A hip drive needs a body that holds its motor and gearing and hangs from a sideways hinge. Heights run outward along the joint axis from the drive's wearer-side face.

- Stator: 69 mm across, from 19 to 29, bonded in; it gives off heat. Its winding, 65 mm across, reaches 32.5.
- End shield: meets the body at 16.5, with four M2.5 screws on a 74 mm circle.
- Planet wheels sweep 65.6 mm, from 33.3 to 37.3.
- Ring gear and cap: a 78.5 mm seat from 37.8 to 51, six M3 screws on 73 mm, and two 4 mm dowels at radius 37, 8.5° and 171.5° from one screw. That screw stands a quarter turn from the hinge, and both dowels lie on the hinge's side: they clock the cap, which carries the joint's stop pin.
- Hinge: an 8 mm fore-and-aft pin, 55 above the joint axis at height 32. Two bushes, 10 mm outside and 9 long, have 1 mm flanges. The fork's gap is 32.2 mm.
- The hinge must stop at 25° out and 15° in, on a 6 mm web in the fork whose lower edge is 19 above the pin. Beside the web the fork is open up to 26.5 above the pin.
- Load at the pin: 49 N m about the joint axis and 22 N m about the vertical.
- 200 a year.

The stator's heat has to leave through this body and its seats must share one axis, so it is milled and bored from 6061-T6, then anodised.

The drum is 82 mm across. Its wall is 6.5 mm at the stator and 1.75 mm round the ring gear's seat. The shoulder between them takes the M3 threads and the dowel holes. Between stator and shoulder the bore is 66.6 mm, which leaves the planet wheels 0.5 mm all round.

A lug 30 mm wide and 18 mm thick rises to the pin. With the bush flanges it fills 32 of the fork's 32.2 mm. The bushes' centres are 21 mm apart, so the two moments together load each with 54 / 0.021 = 2.6 kN, or 36 MPa on 8 × 9 mm. Across the pin bore the lug keeps 8 × 30²/6 = 1,200 mm³: 41 MPa.

Above the pin, two horns stand either side of the fork's web. Their flanks are cut at the end angles, so each meets the web flat.

The part in FreeCAD (millimetres):

```python
"""Hip housing."""

import math
import FreeCAD as App
import Part
from FreeCAD import Vector

HINGE_UP = 55
SIDE_RANGE = (-15, 25)
PRESS = 0.02
LEAD = 0.5
PITCH = {2.5: 0.45, 3: 0.5, 4: 0.7, 5: 0.8, 6: 1, 12: 1.5, 16: 1}
DRUM_D = 82
HOUSING_Z = (16.5, 51)
COVER_SCREWS, COVER_PCD, CAP_SCREWS, CAP_PCD = 4, 74, 6, 73
ROOM_D = 66.6
STATOR_D = 69
STACK_Z = (19, 29)
PIN_D = 4
PIN_TIGHT = PIN_D - PRESS
RING_Z = (37.8, 44.8)
RING_SEAT = 78.5
DOWEL_R = 37
DOWEL_ANGLES = (8.5, 171.5)
DOWEL_IN = 7
KNUCKLE_Z, KNUCKLE_W, KNUCKLE_T = 32, 30, 18
KNUCKLE_FILLET = 5.5
HORN_Y, HORN_Z, HORN_FLOOR, HORN_CORNER = (4, 20), (-13, 16.5), 11, 5
BUSH_D = 10
STOP_WEB_T = 6


def sin(degrees):
    return math.sin(math.radians(degrees))


def cos(degrees):
    return math.cos(math.radians(degrees))


def polar(radius, angle):
    return radius * cos(angle), radius * sin(angle)


def circle_of(radius, count, start=0):
    return [polar(radius, start + 360 / count * k) for k in range(count)]


def rod(d, z0, z1, at=((0, 0),)):
    return [Part.makeCylinder(d / 2, abs(z1 - z0), Vector(x, y, min(z0, z1))) for x, y in at]


def block(x, y, z):
    return Part.makeBox(x[1] - x[0], y[1] - y[0], z[1] - z[0], Vector(x[0], y[0], z[0]))


def both(width, middle=0):
    return middle - width / 2, middle + width / 2


def tapped(d, z, depth, at):
    """A blind thread from the face z; a negative depth goes down. The drill goes two pitches further."""
    return (rod(d, z, z + depth, at)
            + rod(d - PITCH[d], z, z + depth + math.copysign(2 * PITCH[d], depth), at))


def half_section(points):
    """The face of a turned piece from (diameter, z) corners."""
    corners = [Vector(d / 2, 0, z) for d, z in points]
    return Part.Face(Part.makePolygon(corners + corners[:1]))


COVER_TAP, CAP_TAP = 5, 7.3
DOWELS = [polar(DOWEL_R, a) for a in DOWEL_ANGLES]


def housing_features(body):
    """Stator seat, room for the planet wheels, ring gear seat, the threads for cover and cap, and the dowels' holes."""
    section = half_section([(0, HOUSING_Z[0]), (STATOR_D + 2 * LEAD, HOUSING_Z[0]), (STATOR_D, HOUSING_Z[0] + LEAD), (STATOR_D, STACK_Z[1]), (ROOM_D, STACK_Z[1]),
                            (ROOM_D, RING_Z[0]), (RING_SEAT, RING_Z[0]), (RING_SEAT, HOUSING_Z[1] - LEAD), (RING_SEAT + 2 * LEAD, HOUSING_Z[1]), (0, HOUSING_Z[1])])
    body = body.cut(section.revolve(Vector(0, 0, 0), Vector(0, 0, 1), 360))
    holes = tapped(2.5, HOUSING_Z[0], COVER_TAP, circle_of(COVER_PCD / 2, COVER_SCREWS))
    holes += tapped(3, RING_Z[0], -CAP_TAP, circle_of(CAP_PCD / 2, CAP_SCREWS))
    holes += rod(PIN_TIGHT, RING_Z[0] - DOWEL_IN - 0.5, RING_Z[0], DOWELS)
    for hole in holes:
        body = body.cut(hole)
    return body


def lug_profile(z):
    """The drum's circle with the knuckle on it, filleted where they meet."""
    r, half, top = DRUM_D / 2, KNUCKLE_W / 2, HINGE_UP + HORN_Y[1]
    cx = half + KNUCKLE_FILLET
    cy = math.sqrt((r + KNUCKLE_FILLET) ** 2 - cx ** 2)
    angle = math.degrees(math.atan2(cy, cx))
    mx, my = polar(KNUCKLE_FILLET, angle / 2)
    mx, my = cx - mx, cy - my
    tx, ty = polar(r, angle)
    return Part.Face(Part.Wire([
        Part.LineSegment(Vector(half, cy, z), Vector(half, top, z)).toShape(),
        Part.LineSegment(Vector(half, top, z), Vector(-half, top, z)).toShape(),
        Part.LineSegment(Vector(-half, top, z), Vector(-half, cy, z)).toShape(),
        Part.Arc(Vector(-half, cy, z), Vector(-mx, my, z), Vector(-tx, ty, z)).toShape(),
        Part.Arc(Vector(-tx, ty, z), Vector(0, -r, z), Vector(tx, ty, z)).toShape(),
        Part.Arc(Vector(tx, ty, z), Vector(mx, my, z), Vector(half, cy, z)).toShape(),
    ]))


def horn_flank(angle, y, off=0):
    """A point of the flank that lies on the fork's web at one end of the side hinge's range, or so far off it."""
    return (math.copysign(1, angle) * (off - STOP_WEB_T / 2) - y * sin(angle)) / cos(angle), y


piece = rod(DRUM_D, *HOUSING_Z)[0]
lug = lug_profile(KNUCKLE_Z - KNUCKLE_T / 2).extrude(Vector(0, 0, KNUCKLE_T))
piece = piece.fuse(lug).removeSplitter()

# Two horns stop the side hinge on the fork's web, 20 from the pin
horns = block(both(KNUCKLE_W), [HINGE_UP + y for y in HORN_Y], [KNUCKLE_Z + z for z in HORN_Z])
piece = piece.fuse(horns).removeSplitter()
flanks = [horn_flank(SIDE_RANGE[k], y) for k, y in ((1, HORN_FLOOR), (0, HORN_FLOOR), (0, HORN_Y[1] + 1), (1, HORN_Y[1] + 1))]
corners = [Vector(-KNUCKLE_W, HINGE_UP + y, KNUCKLE_Z - x) for x, y in flanks]
notch = Part.Face(Part.makePolygon(corners + corners[:1])).extrude(Vector(2 * KNUCKLE_W, 0, 0))
floor_edges = [e for e in notch.Edges
               if abs(e.CenterOfMass.y - HINGE_UP - HORN_FLOOR) < 1e-4 and e.Length > KNUCKLE_W]
notch = notch.makeFillet(HORN_CORNER, floor_edges)
piece = piece.cut(notch)

piece = piece.cut(Part.makeCylinder(BUSH_D / 2, KNUCKLE_W, Vector(-KNUCKLE_W / 2, HINGE_UP, KNUCKLE_Z), Vector(1, 0, 0)))
piece = housing_features(piece)

result = piece.removeSplitter()
Part.show(result)
```
